A friction drive pushes a strut through a housing that opens on one side. Design its lid; 1,800 a year.

Datum: the drive roller's axis at the joint face. x points to the strut, y along it, depth away from the housing.
- The roller's bearing, 22 × 7 mm, lies 0.7 to 7.7 mm deep, with a 0.8 mm wave washer behind. It pushes toward -x with 250 N, and along y with up to 75 N.
- The housing has 3 mm dowels at (-8, ±14.5) and M3 threads at x = -0.5 and 26.5, y = 21 and -26.
- Two guide rollers, 10 × 4 mm, turn on 3 × 10 mm pins along x, 4.7 mm deep, at (10.5, 20) and (10.5, -23). A flat leaf spring behind the lid, screwed at (17.5, 2.5) and (17.5, -5.5), must be lifted 0.4 mm by the pins.
- Cover a spring pocket 10.8 mm wide about y = -5, at least out to x = 50.
- Clear a 32 mm motor at (55, 26); depth available is 14 mm.

The leaf sets the thickness. The pins' far sides lie 6.2 mm deep, so a lid 5.8 mm thick lets them lift the leaf by 0.4 mm.

The bearing and washer need a seat 8.5 mm deep, more than the lid has. A round boss, 25 mm across and 10 mm deep, provides it, with a 1.5 mm wall and an 18 mm hole that clears the inner ring. Thickening the whole lid would move the leaf away from the pins.

Windows of 5 × 13 mm let the guide rollers through. Slots cut 3.2 mm deep from the back hold their pins in place but leave them free to float.

A tongue 13 mm wide reaches x = 52 over the spring pocket and stays 9 mm from the motor; the lid's edge at x = 31 stays 8 mm from it. The lid is milled from aluminium 6061-T6 in two set-ups. Seat and dowel holes come from the joint face, so they share one datum.

The part in CadQuery (millimetres):

```python
"""Drive lid. Its rollers' pins float in slots, between the slots' floors and the guide leaf.
The drive roller's axis is at x = -13, y = -78, and the joint face at z = -5.3; depth runs toward -Z."""

import cadquery as cq

STRUT_W = 16
STRUT_T = 10
ROLLER_D = 10
ROLLER_W = 12
ROLLER_Y = -78
ROLLER_BEARING = (8, 22, 7)
ROLLER_RELIEF = 18
ROLLER_SEAT, SEAT_DEEP = ROLLER_BEARING[1] + 0.01, ROLLER_W / 2 + ROLLER_BEARING[2]  # slip fit, 22 H7
ROLLER_AT = (-(STRUT_W + ROLLER_D) / 2, ROLLER_Y)
LID_Z = -5.3
BELT_FACE = 15
GUIDE_BEARING = (3, 10, 4)
FACE_GUIDE_X = -2.5
FACE_GUIDES_Y = (ROLLER_Y + 20, ROLLER_Y - 23)
GUIDE_PIN = 10
GUIDE_PRESS = 0.4
GUIDE_LEAF_PITCH = 8
GUIDE_SPINE = (4.5, 10, 22)
PINCH_Y = ROLLER_Y - 5  # middle line of the spring pocket
LID, LID_T, LID_TONGUE, LID_BOSS = (-28, 18, ROLLER_Y - 32, ROLLER_Y + 28), 5.8, (39, 13), (25, 10)
WAVE_WASHER = (22.03, 18.4, 0.25, 0.8)  # outside, bore, thickness, fitted height; it is gapped, and clings in its seat
LID_SCREWS = [(x, ROLLER_Y + y) for x in (-13.5, 13.5) for y in (21, -26)]
LID_DOWELS = [(-21, ROLLER_Y + s * 14.5) for s in (1, -1)]
LEAD_IN = 0.4

FACE_GUIDE_Z = (STRUT_T + GUIDE_BEARING[1]) / 2
PIN_FLOOR = FACE_GUIDE_Z + GUIDE_BEARING[0] / 2

LID_BACK = LID_Z - LID_T
LID_PIN_STOP = GUIDE_BEARING[0] - PIN_FLOOR + GUIDE_PRESS + 0.2
LID_SEAT_Z = -SEAT_DEEP - WAVE_WASHER[3]
GUIDE_LEAF_Y = sum(FACE_GUIDES_Y) / 2
GUIDE_LEAF_SCREWS = [(GUIDE_SPINE[0], GUIDE_LEAF_Y + s * GUIDE_LEAF_PITCH / 2) for s in (1, -1)]

x0, x1, y0, y1 = LID
reach, half = LID_TONGUE[0], LID_TONGUE[1] / 2

# corners (x, y, radius)
corners = [
    (x0, y0, 12),
    (x1, y0, 3),
    (x1, PINCH_Y - half, 3.2),
    (reach, PINCH_Y - half, 3),
    (reach, PINCH_Y + half, 3),
    (x1, PINCH_Y + half, 3.2),
    (x1, y1, 3),
    (x0, y1, 12),
]
lid = (
    cq.Workplane("XY", origin=(0, 0, LID_Z))
    .polyline([(x, y) for x, y, _ in corners])
    .close()
    .extrude(-LID_T)
)
for x, y, radius in corners:
    lid = lid.edges(cq.selectors.NearestToPointSelector((x, y, LID_Z - LID_T / 2))).fillet(radius)

boss = (
    cq.Workplane("XY", origin=(*ROLLER_AT, LID_Z))
    .circle(LID_BOSS[0] / 2)
    .extrude(-LID_BOSS[1])
)
lid = lid.union(boss)

# Windows for the rollers, and grooves for their pins
window = cq.Sketch().rect(GUIDE_BEARING[2] + 1, GUIDE_BEARING[1] + 3).vertices().fillet(1.6)
groove = cq.Sketch().rect(GUIDE_PIN + 3, GUIDE_BEARING[0] + 0.06).vertices().fillet(1.5)
for y in FACE_GUIDES_Y:
    lid = lid.cut(
        cq.Workplane("XY", origin=(FACE_GUIDE_X, y, -BELT_FACE)).placeSketch(window).extrude(BELT_FACE)
    )
    lid = lid.cut(
        cq.Workplane("XY", origin=(FACE_GUIDE_X, y, LID_BACK))
        .placeSketch(groove)
        .extrude(LID_PIN_STOP - LID_BACK)
    )

# The bearing's seat has a lead-in
lid = (
    lid.faces(">Z")
    .workplane(origin=(0, 0, LID_Z))
    .pushPoints([ROLLER_AT])
    .cboreHole(ROLLER_RELIEF, ROLLER_SEAT, LID_Z - LID_SEAT_Z)
    .faces(">Z")
    .edges(cq.selectors.NearestToPointSelector((*ROLLER_AT, LID_Z)))
    .chamfer(LEAD_IN)
)

result = (
    lid.faces(">Z")
    .workplane(origin=(0, 0, LID_Z))
    .pushPoints(LID_DOWELS)
    .hole(3.03)
    .pushPoints(LID_SCREWS)
    .hole(3.4)
    .pushPoints(GUIDE_LEAF_SCREWS)
    .hole(3)
)
```
